Keep draughts away from two heated plates under an instrument's lid. Datum: z up from the floor of the pan below, centred on the plates, lid shut, mm.

The part hangs in the lid's bottom plate, which is 3 thick with its underside at z = 7 and has an opening of 187 × 145, corner radius 6.5. It must go in without fasteners.

Inside it, platens at 105 °C fill 178 × 130. They are 5 thick, and their undersides move between z = 11.5 and 16.2. Outside it, above the plate, steel walls at x = ±95 come down to z = 17.5.

The pan's floor is flat over 198 × 156; round that its sides rise by 3, leaning out 33° from upright. The lid opens until it stands upright. The closed lid rests on it through this part, with up to 60 N from a hand. When the lid is then clamped it can rise by 0.5, and the gap must stay closed. Condensate and ethanol get on it. We need 3,000 a year.

Silicone stands the 105 °C beside it and can be stretched into place, so this is a single moulded ring.

The wall is 2.5 mm thick with 182 × 140 mm inside, 2 mm clear of the platens at the sides and 1.5 mm clear of the steel walls outside. It runs from the pan up to z = 22.5, just above the raised platens.

A groove takes the lid's plate. Below is a 2 mm flange; above, a sloped bead stands 0.8 mm over the edge and snaps through the opening. The groove is 2.7 mm wide, so that it squeezes the 3 mm plate. One of 3 mm would not grip it: with the lid upright the front side lies level, and its own 0.14 N could sag it by about 4.6 mm over 182 mm (ends held fast, silicone of 5 MPa), out of the 0.8 mm bead. At a friction of 0.3, a squeeze of 0.5 N along that side holds it. To stretch the full wall by 0.3 mm in 2.7 mm would take 5 MPa × 0.11 × 2.5 mm × 182 mm = 250 N; flange and bead give way sooner, but a hundredth of that is enough.

Two jobs at the foot need two shapes. The wall carries the lid: 60 N on about 1,600 mm² is 0.04 MPa. Round it hangs a 1 mm lip, which starts at the wall's outer face, flares 20° and is 1 mm longer than the wall. When the lid rises 0.5 mm it still reaches 0.5 mm too far, so the gap stays closed.

The lip's size is set by the shut lid, which presses it up by 1 mm. Its edge, 193 × 151 mm as moulded, then swings out to about 197 × 155 mm, still on the pan's flat floor. A lip that started 1 mm further out, flared 22° and was 1.5 mm longer than the wall would swing out to about 201 × 159 mm: 1.4 mm a side too far, so it would jam against the pan's sides.

The model, in FreeCAD, shows the ring as moulded, before the plate stretches its groove and the pan bends its lip.

```python
"""Skirt. Its wall lands on the pan; the thin lip round it is longer, and stays down when the lid rises as it is clamped.

z = 0 is the pan's floor; PAN_TOP and LID_Z are heights in the whole instrument, and only their difference counts here."""

import math

import FreeCAD as App
import Part
from FreeCAD import Vector

PAN_TOP = 206
LID_Z = 213
UNDER_T, SQUEEZE = 3, 0.3  # the lid's plate, and how much narrower its groove is
SKIRT, SKIRT_T, SKIRT_H, LIP, LIP_FLARE = (182, 140), 2.5, 22.5, 1, 20


def grown(size, by):
    return [v + 2 * by for v in size]


def rounded_rectangle(size, r, z):
    x, y = size[0] / 2 - r, size[1] / 2 - r
    corners = [(x, y, 0), (-x, y, 90), (-x, -y, 180), (x, -y, 270)]
    arcs = [Part.makeCircle(r, Vector(cx, cy, z), Vector(0, 0, 1), a, a + 90) for cx, cy, a in corners]
    edges = []
    for i, arc in enumerate(arcs):
        following = arcs[(i + 1) % 4]
        edges += [arc, Part.makeLine(arc.Vertexes[-1].Point, following.Vertexes[0].Point)]
    return Part.Wire(edges)


def pad(size, r, z0, z1, taper=0):
    """A rectangle with round corners, drawn at z0, that runs to z1 and narrows by the taper."""
    start = rounded_rectangle(size, r, z0)
    if not taper:
        return Part.Face(start).extrude(Vector(0, 0, z1 - z0))
    by = -abs(z1 - z0) * math.tan(math.radians(taper))
    end = rounded_rectangle(grown(size, by), r + by, z1)
    return Part.makeLoft([start, end], True, True)


groove = LID_Z - PAN_TOP
flange = pad(grown(SKIRT, 4.5), 8.5, groove - 2, groove)
lip = pad(grown(SKIRT, SKIRT_T + 1), 7.5, groove - 2, -LIP, -LIP_FLARE)  # starts at the wall's outer face
lip = lip.cut(pad(grown(SKIRT, SKIRT_T), 6.5, groove - 2, -LIP, -LIP_FLARE))
wall = pad(grown(SKIRT, SKIRT_T), 6.5, 0, SKIRT_H)
bead = pad(grown(SKIRT, SKIRT_T + 0.8), 7.3, groove + UNDER_T - SQUEEZE, groove + UNDER_T - SQUEEZE + 2.5, 25)  # bead that snaps over the plate

skirt = flange.multiFuse([lip, wall, bead])
result = skirt.cut(pad(SKIRT, 4, 0, SKIRT_H)).removeSplitter()
Part.show(result)
```
